- Upper half of a small housing that holds a radio antenna on a drone's arm.
- Datum: the arm's axis, with x along it from the housing's middle and z up. The two halves meet at z = 0.
- The arm is a carbon tube, 25 mm outside, with a 6 mm hole for the antenna's lead on top at x = 0.
- The antenna is 40 x 16 x 3 mm, lies flat above the tube and works at 2.4 and 5.8 GHz.
- The lower half brings four 2.2 mm thread-forming screws at x = ±25, y = ±15.5. They reach 6.5 mm above z = 0.
- The housing must not slide or turn on the tube.
- Rain, sun and vibration; 4,000 a year.

Radio waves must pass, so the housing is plastic. PC-ABS is tough, and a 1.5 mm wall is enough for a cover this size. Sun makes the plain grade brittle, so the part must be moulded in a UV-stabilised one.

The shell is 76 mm long, 39 mm wide and 21 mm high. Under its flat crown the antenna is glued to the ceiling at z = 19.5. That leaves 4 mm between antenna and tube for the lead to turn in.

The grip comes from the screws. The end walls and two thin saddles, one between each pair of screws, are bored to the tube's 25 mm. The joint face is cut back by 0.15 mm, so the halves can't meet before they squeeze the tube.

Four bosses with 1.8 mm pilot holes, 13 mm deep, let the screws form their own thread. The bosses merge with the side walls, which stiffens both. The shell narrows toward the crown, while bosses and saddles widen toward it, so the part leaves a plain two-part mould.

The model, in FreeCAD:

```python
"""Housing top."""

import math
import FreeCAD as App
import Part
from FreeCAD import Vector

SEAM = 0.3  # gap between two covers
ARM_TUBE = 25
HOUSING = (-124, -48)
HOUSING_HALF = 19.5
HOUSING_TOP = 21
HOUSING_WALL = 1.5
HOUSING_SCREWS = [(x, y) for x in (-25, 25) for y in (-15.5, 15.5)]


def tan(degrees):
    return math.tan(math.radians(degrees))


def outline(width, height, radius=0, x=0, y=0, z=0):
    """A rectangular wire around (x, y) at height z, with rounded corners if it has a radius."""
    dx, dy = width / 2 - radius, height / 2 - radius
    centres = [Vector(x + i * dx, y + j * dy, z) for i, j in ((-1, -1), (1, -1), (1, 1), (-1, 1))]
    if not radius:
        return Part.makePolygon(centres + centres[:1])
    ends = []
    for k, centre in enumerate(centres):
        angles = [math.radians(180 + 90 * k + turn) for turn in (0, 45, 90)]
        ends.append([centre + Vector(radius * math.cos(a), radius * math.sin(a), 0) for a in angles])
    edges = []
    for k, end in enumerate(ends):
        edges.append(Part.Arc(*end).toShape())
        edges.append(Part.LineSegment(end[-1], ends[(k + 1) % 4][0]).toShape())
    return Part.Wire(edges)


def tapered(width, height, radius, x, y, high, draft):
    """A prism that narrows by the draft as it rises from the XY plane."""
    by = high * tan(draft)
    top_radius = max(radius - by, 0.4) if radius else 0
    ends = [
        outline(width, height, radius, x, y),
        outline(width - 2 * by, height - 2 * by, top_radius, x, y, high),
    ]
    return Part.makeLoft(ends, True, True)


def peg(x, y, diameter, height, draft):
    """A round core pin that narrows by the draft as it rises from the XY plane."""
    return Part.makeCone(diameter / 2, diameter / 2 - height * tan(draft), height, Vector(x, y, 0))


def housing_skin(high, depth=0):
    """One half of the antenna housing on a front tube, standing on its seam."""
    length, knee = HOUSING[1] - HOUSING[0], min(13, high - 7)
    width, height, radius = length - 2 * depth, 2 * (HOUSING_HALF - depth), 5 - depth
    levels = [
        outline(width, height, radius, z=-depth),
        outline(width - 0.8, height - 0.8, radius - 0.4, z=knee - depth * 0.4),
        outline(length - 24 - depth, 2 * HOUSING_HALF - 13 - depth, 4 - depth / 2, z=high - depth),
    ]
    return Part.makeLoft(levels, True, True)


def housing(high, boss):
    half = housing_skin(high).cut(housing_skin(high, HOUSING_WALL))
    bosses = [tapered(*boss, 2.3, x, y + math.copysign(2, y), high, -0.7) for x, y in HOUSING_SCREWS]
    for x, _ in HOUSING_SCREWS[::2]:  # a saddle between each pair of screws
        bosses.append(tapered(1, 2 * HOUSING_HALF, 0, x, 0, high, -0.6))
    bosses = bosses[0].multiFuse(bosses[1:]).common(housing_skin(high, HOUSING_WALL / 2))
    half = half.fuse(bosses).removeSplitter()

    tube = Part.makeCylinder(ARM_TUBE / 2, 100)
    tube.Placement = App.Placement(Vector(-50, 0, 0), App.Rotation(Vector(0, 1, 0), 90))
    half = half.cut(tube)

    # the halves stand apart, so that their screws squeeze the tube
    return half.common(Part.makeBox(100, 60, high + 5, Vector(-50, -30, SEAM / 2)))


def make_housing_top():
    top = housing(HOUSING_TOP, (5, 9))
    return top.cut([peg(x, y, 1.8, 13, 0.6) for x, y in HOUSING_SCREWS])


result = make_housing_top()
Part.show(result)
```
